This part joins a servo motor to a ball screw cylinder standing beside it and encloses their belt. Datum: screw axis and the face that carries both.

- Cylinder: 75 mm square flange, 8 mm thick, with a 52 mm boss reaching 16 mm below the face. Four M8 x 30 on a 56.5 mm square pass through this part and flange into the barrel; 2.5 mm dowel at (34, 22).
- Motor: axis at x = −82.5, 80 mm square, pilot 70 x 3, four M5 on a 63.6 mm square. It moves 2.5 mm inward and 1.5 mm outward. Its 41.75 mm pulley goes in with it.
- Motor screws end in two loose tapped strips, 10 x 73.6 x 6 mm.
- Belt: 18.5 to 38.5 mm below the face, 44.8 mm across its back at each pulley. Screw pulley flanges: 48 mm across, down to 41.5 mm.
- Belt fitted from below; closed there to IP54.
- Thrust 2,000 N, 6,800 N at peak; belt pull up to 330 N.
- 500 a year.

The belt has to go in from below while motor and cylinder bolt on above, so the part is a box with a 10 mm deck and an open underside. It is milled from 6061-T6 plate in two set-ups and anodised.

The channel is 54 mm wide, 3 mm clear of the pulley flanges. Across it, two bays 14.5 mm wide let the nut strips travel 4 mm with the motor and keep them from turning. The deck's slots for pulley, pilot and screws have the same 4 mm travel.

Two of the M8 heads lie over the belt. They sink 3 mm into the deck, which puts them 3.5 mm from the belt's edge; seated on the deck's underside they would clear it by 0.5 mm.

At 163 mm long, the housing still reaches 0.5 mm past the motor's flange at its outermost. The height is 47 mm. A 5.2 mm rebate takes a cover and its seal inside the edge, with six M4 threads and a notch for prying the cover out.

CAD program (build123d, mm):

```python
"""Belt housing. The screw axis is x = y = 0; z = 0 is the open underside, and the face that carries motor and cylinder is at z = 47."""

import math
from build123d import *

CENTRES = 82.5  # screw to motor
MOTOR_X = -CENTRES
LEAD_IN = 0.5
EDGE = 0.8
CLEARANCE = {2: 2.4, 3: 3.4, 4: 4.5, 5: 5.5, 8: 9}
TAP_DRILL = {2: 1.6, 3: 2.5, 4: 3.3, 5: 4.2, 8: 6.8}
PITCH = {2: 0.4, 3: 0.5, 4: 0.7, 5: 0.8, 8: 1.25}
DRILL_POINT = 140
BOLT_SQUARE = 56.5
BOLTS = [(i * BOLT_SQUARE / 2, j * BOLT_SQUARE / 2) for i, j in ((1, 1), (-1, 1), (-1, -1), (1, -1))]
DOWEL_AT = (34, 22)
DOWEL_D = 2.5
DOWEL_DEPTH = 9
HOUSING_L, HOUSING_W, HOUSING_H, HOUSING_R = 163, 84, 47, 8
HOUSING_X = MOTOR_X - HOUSING_W / 2 + HOUSING_L / 2
DECK = 10
DECK_Z = HOUSING_H - DECK
RIM, REBATE = 1.5, 5.2  # round the inset cover
CHANNEL_W = 54
BAY_L, BAY_W, BAY_R = 74.6, 14.5, 5.5  # room for a nut strip
SLIDE, TAKE_UP = 4, 1.5  # travel of the motor in its slots, and how much of it lies outward of the belt's centres
SLIDE_X = MOTOR_X - TAKE_UP + SLIDE / 2
PULLEY_WAY = 46
PILOT_WAY, PILOT_WAY_DEPTH = 70.2, 3.5
BOLT_WELL, BOLT_SEAT_Z = 14, DECK_Z + 3  # the heads sink into the deck, clear of the belt's edge
COVER_SCREWS = [(x, y) for y in (33.5, -33.5) for x in (-97, -64, 8)]
COVER_TAP = 9.5
PRY_X, PRY_W, PRY_IN, PRY_H, PRY_R = -80.5, 10, 4.5, 7, 2.5  # lets a screwdriver under the cover's edge
FLANGE_T = 8
BOSS_D = 52
MOTOR_CIRCLE = 90
MOTOR_SQUARE = MOTOR_CIRCLE / math.sqrt(2)


def half_section(*points):
    """Half the section of a round piece, from (diameter, z) points."""
    with BuildSketch(Plane.XZ, mode=Mode.PRIVATE) as section:
        with BuildLine():
            Polyline(*[(d / 2, z) for d, z in points], close=True)
        make_face()
    return section.sketch


def blind_section(d, depth, thread=None, tapped=0):
    """Half the section of a drilled hole that goes down from z = 0, tapped at its mouth if a thread is given."""
    point = d / 2 / math.tan(math.radians(DRILL_POINT / 2))
    mouth = [(thread, 0), (thread, -tapped), (d, -tapped)] if thread else [(d, 0)]
    return half_section((0, 0), *mouth, (d, -depth), (0, -depth - point))


def drilled(thread, tapped):
    """Depth of the tap drill's full diameter."""
    return tapped + 3 * PITCH[thread]


def hole_tool(d, depth, thread=None, tapped=0):
    with BuildPart(mode=Mode.PRIVATE) as tool:
        revolve(blind_section(d, depth, thread, tapped), Axis.Z)
    return tool.part


def tap_tool(thread, tapped):
    return hole_tool(TAP_DRILL[thread], drilled(thread, tapped), thread, tapped)


def pry_notch():
    with BuildSketch(mode=Mode.PRIVATE) as notch:
        with Locations((PRY_X, HOUSING_W / 2)):
            RectangleRounded(PRY_W, 2 * PRY_IN, PRY_R)
    return notch.sketch


def belt_room():
    """Plan of the room for the belt and the two nut strips."""
    with BuildSketch(mode=Mode.PRIVATE) as room:
        Circle(CHANNEL_W / 2)
        Rectangle(MOTOR_SQUARE / 2 - SLIDE_X, CHANNEL_W, align=(Align.MAX, Align.CENTER))
        with Locations((SLIDE_X, 0)), GridLocations(MOTOR_SQUARE, 0, 2, 1):
            RectangleRounded(BAY_W, BAY_L, BAY_R)
    return room.sketch


def housing_outline(inset=0):
    with BuildSketch(mode=Mode.PRIVATE) as outline:
        with Locations((HOUSING_X, 0)):
            RectangleRounded(HOUSING_L - 2 * inset, HOUSING_W - 2 * inset, HOUSING_R - inset)
    return outline.sketch


with BuildPart() as housing:
    extrude(housing_outline(), HOUSING_H)
    chamfer(housing.edges().group_by(Axis.Z)[-1], EDGE)
    chamfer(housing.edges().group_by(Axis.Z)[0], LEAD_IN)
    extrude(housing_outline(RIM), REBATE, mode=Mode.SUBTRACT)
    extrude(belt_room(), DECK_Z, mode=Mode.SUBTRACT)
    extrude(pry_notch(), PRY_H, mode=Mode.SUBTRACT)
    with Locations(Plane.XY.rotated((180, 0, 0))), Locations(*BOLTS):
        CounterBoreHole(CLEARANCE[8] / 2, BOLT_WELL / 2, BOLT_SEAT_Z, HOUSING_H)
    with Locations(*[Location((x, y, REBATE), (180, 0, 0)) for x, y in COVER_SCREWS]):
        add(tap_tool(4, COVER_TAP), mode=Mode.SUBTRACT)
    deck = Plane.XY.offset(HOUSING_H)
    with BuildSketch(deck), Locations((SLIDE_X, 0)):
        SlotCenterToCenter(SLIDE, PULLEY_WAY)
        with GridLocations(MOTOR_SQUARE, MOTOR_SQUARE, 2, 2):
            SlotCenterToCenter(SLIDE, CLEARANCE[5])
    extrude(amount=-DECK, mode=Mode.SUBTRACT)
    with BuildSketch(deck), Locations((SLIDE_X, 0)):
        SlotCenterToCenter(SLIDE, PILOT_WAY)
    extrude(amount=-PILOT_WAY_DEPTH, mode=Mode.SUBTRACT)
    with Locations(deck):
        CounterSinkHole(BOSS_D / 2, BOSS_D / 2 + LEAD_IN, DECK + 1, 90)
        with Locations(DOWEL_AT):
            add(hole_tool(DOWEL_D, DOWEL_DEPTH - FLANGE_T / 2), mode=Mode.SUBTRACT)

result = housing.part
```
